One upright corner of a delivery robot's cargo box joins two die-cast corner pieces 1,000 mm apart, whose 30 mm long spigots fit a 40 mm square hollow section with 1.6 mm walls; 25 uprights are needed a year. On one flank it carries a bonded 2 mm side panel, and on the other the cargo door closes on a rubber seal, 9 mm wide and squeezed to 4 mm, with the door's inner face 3 mm below the upright's outer face. The door's latch engages a folded striker on the wall facing the doorway, held by M6 screws 438 and 482 mm above the lower end and 26 mm in from the outer face, and pulls with up to 730 N; a lamp on the side flank, 950 mm up and 22 mm in from the door side's outer face, needs a 3 mm lead, which passes the inner wall in a grommet for an 8 mm hole, and rain runs down the outside.

Panel and seal each need a ledge, and the spigots need a hollow, so the upright is sawn from an aluminium panel profile that has both. It is 6063-T6, anodised against the weather.

The square part is 40 mm with 1.6 mm walls. From it two lips reach out 20 mm, each 2 mm thick and 7 mm below the outer face. On the door side that depth is the door's 3 mm plus the seal's 4. On the other side the panel is bonded to the lip and stays below the corner.

A saw cut and some drilling finish the piece:

- Two 9 mm holes through the inner wall alone take rivet nuts for the striker, since nobody can reach inside.
- An 8 mm hole, 950 mm up, passes the lamp's lead through both walls. It lies 50 mm from the upper end and so clears the 30 mm spigot.

The model, in FreeCAD:

```python
"""Strike post. The cargo door's latch post, which carries the striker.

z = 0 is the middle of its length, 500 above the lower end, and x is the depth below the door side's outer face.
HEIGHT, BOX_Z, BOX_MID, MARKER_Z and LATCH_Z are heights above the road.
"""

import FreeCAD as App
import Part
from FreeCAD import Vector

HEIGHT = 1800
RIVET_NUT = {6: (9, 14), 8: (11, 17)}  # outside diameter and length by thread
BOX_Z = 680
BOX_H, BOX_MID = HEIGHT - BOX_Z, (HEIGHT + BOX_Z) / 2
EDGE, EDGE_R = 40, 8
EDGE_WALL = 1.6
LIP_W = 20
LIP_DEPTH = 7
LIP_T = 2
CORNER = EDGE + LIP_W
MARKER_Z = 1690
LATCH_Z = 1200
STRIKER_PITCH = 44
STRIKER_SCREW_DEPTH = 26
SIDES = (1, -1)


def outline(points, z):
    """A closed outline at height z; a third number rounds that square corner."""
    corners = [Vector(p[0], p[1], z) for p in points]
    arcs = []
    ends = []
    for i, point in enumerate(points):
        corner = corners[i]
        if len(point) == 3:
            radius = point[2]
            back = (corners[i - 1] - corner).normalize()
            ahead = (corners[(i + 1) % len(corners)] - corner).normalize()
            start, end = corner + back * radius, corner + ahead * radius
            middle = corner + (back + ahead) * (radius * (1 - 0.5 ** 0.5))
            arcs.append(Part.Arc(start, middle, end).toShape())
            ends.append((start, end))
        else:
            arcs.append(None)
            ends.append((corner, corner))
    edges = []
    for i, arc in enumerate(arcs):
        if arc:
            edges.append(arc)
        edges.append(Part.LineSegment(ends[i][1], ends[(i + 1) % len(ends)][0]).toShape())
    return Part.Face(Part.Wire(edges))


def bores(d, depth, places, direction):
    """Holes that go depth into the face at each place."""
    return [Part.makeCylinder(d / 2, depth, place, direction) for place in places]


POST_H = BOX_H - 2 * CORNER
MARKER_HOLE_D = 8


def edge_section():
    """The outer corner is the origin; panels and doors lie on the two lips."""
    lip = [(EDGE, 0), (EDGE, LIP_DEPTH), (CORNER, LIP_DEPTH), (CORNER, LIP_DEPTH + LIP_T), (EDGE, LIP_DEPTH + LIP_T)]
    inner = EDGE - EDGE_WALL
    return [(0, 0, EDGE_R), *lip, (EDGE, EDGE, 2), *((y, x) for x, y in reversed(lip))], [(EDGE_WALL, EDGE_WALL, EDGE_R - EDGE_WALL), (inner, EDGE_WALL), (inner, inner), (EDGE_WALL, inner)]


def edge_profile(length):
    outer, inner = edge_section()
    along = Vector(0, 0, length)
    return outline(outer, -length / 2).extrude(along).cut(outline(inner, -length / 2).extrude(along))


LATCH_POST_MARKER = Vector(EDGE / 2 + 2, 0, MARKER_Z - BOX_MID)


def make_latch_post():
    # the marker hole goes through both walls
    return edge_profile(POST_H).cut(bores(MARKER_HOLE_D, EDGE, [LATCH_POST_MARKER], Vector(0, 1, 0)))


STRIKER_HOLES = [Vector(STRIKER_SCREW_DEPTH, EDGE, LATCH_Z - BOX_MID + side * STRIKER_PITCH / 2) for side in SIDES]

post = make_latch_post()
post = post.cut(bores(RIVET_NUT[6][0], EDGE / 2, STRIKER_HOLES, Vector(0, -1, 0)))

result = post
Part.show(result)
```
